The outboard half of a track's driving wheel is the face that people see on this small robot, and should look like a tank's. Distances are inboard from the outer face of its tooth ring.
- Track: pitch 7.7 mm, hinge knuckles 3.2 mm across, bare for the first 4.3 mm.
- The inboard half has 20 teeth in step with these. Its flat end lies at 22.8 mm, inside a 3 mm collar with a 14.3 mm bore and two opposite slots 1.65 mm wide, each in line with a tooth.
- One 2.5 x 30 mm screw, head 4.8 mm, goes in from outside. It must enter the motor's shaft, whose end is at 42.8 mm, by 8 mm.
- Guide horns on the track pass at a radius of 17.2 mm, from 10.1 to 11.9 mm.
- Nothing more than 0.7 mm outboard of the ring, where the track's outer edge runs.
- The ring may have to carry a jam's whole 0.23 N m. 40,000 a year.

The screw fixes the hub. Its head must sit at 42.8 − 22 = 20.8 mm, so a deep tube runs inboard to a 2 mm floor there. The bore is 10.5 mm at the mouth, wide enough for head and driver. Outside, the tube is 14 mm and fits the collar. Two ribs of 1.4 mm fit the slots and pass the torque.

The tooth ring has 20 teeth on a 49.2 mm pitch circle, 2.2 mm thick and thinned toward the tips. A jam pulls with 9.3 N. Taken by one tooth at its tip, that makes about 5 MPa, which ABS bears.

Ten spokes, 2.1 mm thick, join a 7 mm deep rim to a sunken hub. With a groove and twenty small studs they give the tank look. Rim and spokes stay clear of the horns. All of it draws along the axle from a two-part mould.

The part in CadQuery (millimetres):

```python
"""Outer sprocket, drawn about Z from the outer face of its tooth ring.

Z points outboard, so all that lies inboard has a negative z. OUTER_RING_X and JOINT_X are counted from the robot's middle.
"""

import cadquery as cq
from math import cos, hypot, pi, radians, sin, tan

DRAFT = 1
SLOPE = tan(radians(DRAFT))
PITCH = 7.7
TEETH, TIP_R, TOOTH_THICK = 20, 27, 2.2
PITCH_R = PITCH / 2 / sin(pi / TEETH)
SEAT_R, FLANK_ANGLE, TOOTH_ROUND = 1.8, 24, 0.8
TAPER_R, TOOTH_TAPER = 24.3, 0.7  # from this radius to its tip a tooth thins by so much on each side
OUTER_RING_X = 100.8
FACE_R, FACE_RISE, FACE_GROOVE_R, RIVET_R = 22.4, 0.4, 21.3, 19.9
RIM_R, RIM_WALL, RIM_DEPTH = 17.2, 1.8, 7
SPOKES, SPOKE_THICK = 10, 2.1
HUB_R, HUB_SINK, HUB_DEPTH, HUB_RING_R = 10, 4.2, 12, 8
HUB_BORE_R, HUB_TUBE_R, HUB_FLOOR = 5.25, 7, 2
HUB_HOLE = 2.7
JOINT_X = 78  # where the halves meet
RIB_WIDTH = 1.4
RIB_HEIGHT = 2.2


def turned(points):
    """A round piece about Z, from its closed half section on XZ."""
    return cq.Workplane("XZ").polyline(points).close().revolve(360, (0, 0, 0), (0, 1, 0))


def polar(r, angle):
    return r * cos(radians(angle)), r * sin(radians(angle))


def tooth_ring(bore_r):
    """A tooth stands on +X. The knuckles of the track lie in the round seats, and the tapered tips steer each link on to the ring."""
    reach = 2 * (TIP_R - PITCH_R)
    touch = polar(SEAT_R, 90 + FLANK_ANGLE)
    mouth = (touch[0] + reach, touch[1] + reach * tan(radians(FLANK_ANGLE)))
    gap = (
        cq.Workplane("XY")
        .moveTo(touch[0], -touch[1])
        .threePointArc((-SEAT_R, 0), touch)
        .lineTo(*mouth)
        .lineTo(mouth[0], -mouth[1])
        .close()
        .extrude(-TOOTH_THICK)
        .val()
    )
    gaps = cq.Workplane("XY").polarArray(PITCH_R, 0, 360, TEETH).eachpoint(lambda loc: gap.moved(loc))
    teeth = (
        cq.Workplane("XY")
        .circle(TIP_R)
        .extrude(-TOOTH_THICK)
        .cut(gaps)
        .edges("|Z")
        .filter(lambda e: hypot(e.Center().x, e.Center().y) > TIP_R - 0.01)
        .fillet(TOOTH_ROUND)
        .rotate((0, 0, 0), (0, 0, 1), 180 / TEETH)
    )
    past_r = TIP_R + 0.5
    thinned = TOOTH_TAPER * (past_r - TAPER_R) / (TIP_R - TAPER_R)
    return teeth.intersect(
        turned([(bore_r, 0), (TAPER_R, 0), (past_r, -thinned), (past_r, thinned - TOOTH_THICK), (TAPER_R, -TOOTH_THICK),
                (bore_r, -TOOTH_THICK)])
    )


def spoke_front():
    """The arc of the spokes' front edges, from inside the rim down into the sunken hub."""
    return (RIM_R + 0.7, -0.5), ((RIM_R + HUB_R) / 2, -2), (HUB_R - 0.7, -HUB_SINK - 1.2)


end, hub_face = JOINT_X - OUTER_RING_X, -HUB_SINK + 0.3
tube_lean, rim_lean = SLOPE * (-end - HUB_SINK), SLOPE * RIM_DEPTH
skirt, under = HUB_R - 1.5, -HUB_SINK - HUB_FLOOR
outer_end, front_middle, inner_end = spoke_front()
front, back = SPOKE_THICK / 2, SPOKE_THICK / 2 - SLOPE * HUB_DEPTH
spoke = (
    cq.Workplane("XZ")
    .moveTo(*outer_end)
    .threePointArc(front_middle, inner_end)
    .lineTo(inner_end[0], -HUB_DEPTH + 0.2)
    .lineTo(outer_end[0], -RIM_DEPTH + 1)
    .close()
    .revolve(360, (0, 0, 0), (0, 1, 0))
    .intersect(
        cq.Workplane("YZ")
        .polyline([(-front, 0), (-back, -HUB_DEPTH), (back, -HUB_DEPTH), (front, 0)])
        .close()
        .extrude(TIP_R)
    )
    .solids()
    .val()
)
spokes = cq.Workplane("XY").polarArray(0, -180 / TEETH, 360, SPOKES).eachpoint(lambda loc: spoke.moved(loc))

rim = turned([(RIM_R, FACE_RISE), (FACE_GROOVE_R - 0.3, FACE_RISE), (FACE_GROOVE_R, FACE_RISE - 0.3),
              (FACE_GROOVE_R + 0.3, FACE_RISE), (FACE_R, FACE_RISE), (FACE_R, -1), (RIM_R + RIM_WALL, -1),
              (RIM_R + RIM_WALL - rim_lean, -RIM_DEPTH), (RIM_R + rim_lean, -RIM_DEPTH), (RIM_R, -1.3)])
rivet = cq.Solid.makeCone(0.55, 0.4, 0.3)
rivets = (
    cq.Workplane("XY", origin=(0, 0, FACE_RISE))
    .polarArray(RIVET_R, 0, 360, TEETH)
    .eachpoint(lambda loc: rivet.moved(loc))
)
hub = turned([(HUB_HOLE / 2, end), (HUB_HOLE / 2, end + HUB_FLOOR), (HUB_BORE_R - tube_lean, end + HUB_FLOOR),
              (HUB_BORE_R, hub_face), (HUB_RING_R, hub_face), (HUB_RING_R, -HUB_SINK), (HUB_R, -HUB_SINK),
              (HUB_R, -HUB_SINK - 1), (HUB_R - rim_lean, -HUB_DEPTH), (skirt + rim_lean, -HUB_DEPTH), (skirt, under),
              (HUB_TUBE_R + tube_lean, under), (HUB_TUBE_R, end + 0.5), (HUB_TUBE_R - 0.5, end)])

# two ribs key the halves together
rib_length = under - end + 0.2
rib_growth = 2 * SLOPE * rib_length
rib = (
    cq.Workplane("XY", origin=(0, HUB_TUBE_R + 0.5, end))
    .rect(RIB_WIDTH, RIB_HEIGHT)
    .workplane(offset=rib_length)
    .rect(RIB_WIDTH + rib_growth, RIB_HEIGHT + rib_growth)
    .loft()
)

result = (
    tooth_ring(RIM_R + RIM_WALL / 2)
    .union(rim)
    .union(rivets)
    .union(hub)
    .union(spokes)
    .union(rib)
    .union(rib.rotate((0, 0, 0), (0, 0, 1), 180))
)
```
